A geared actuator needs a plate that shows its type, ratings and serial number for as long as it is in service, in halls with dust and splashed water. It lies on a painted cylinder 95 mm across, of which 55 mm of length is free, and has to offer at least 50 mm round the curve and 25 mm along it for text that is read from one side. It carries no load, and 1,200 are needed a year.

The text needs 50 x 25 mm on a 95 mm cylinder. I cut the plate from 1050 aluminium foil, 29 mm along the axis and 66 degrees round it, which is 95 x π x 66 / 360 = 55 mm of arc. All of it can be read from one side.

The foil is 0.3 mm thick and is rolled before it is glued. Bending it to the cylinder's radius strains its surface by 0.15 / 47.65 = 0.3%, about twice what this aluminium takes elastically, so it would keep only about a third of the curve and its ends would pull on the glue. It is therefore rolled tighter, to a radius of about 28 mm, and springs open to the cylinder's; the first pieces show the exact setting of the rolls. Foil of 0.1 mm would be strained by only 0.1%, and would spring flat again. It would pull about 18 times less than 0.3 mm foil bent straight onto the cylinder, but it creases easily in the hand. The plate has no holes, so the cylinder's paint stays whole beneath it.

The model, in FreeCAD:

```python
"""Nameplate."""

import FreeCAD as App
import Part
from FreeCAD import Vector

BARREL_D = 95
NAMEPLATE_L = 29
NAMEPLATE_ARC = 66
NAMEPLATE_T = 0.3

outside = Part.makeCylinder(BARREL_D / 2 + NAMEPLATE_T, NAMEPLATE_L, Vector(0, 0, 0), Vector(0, 0, 1), NAMEPLATE_ARC)
inside = Part.makeCylinder(BARREL_D / 2, NAMEPLATE_L)
plate = outside.cut(inside)

result = plate
Part.show(result)
```
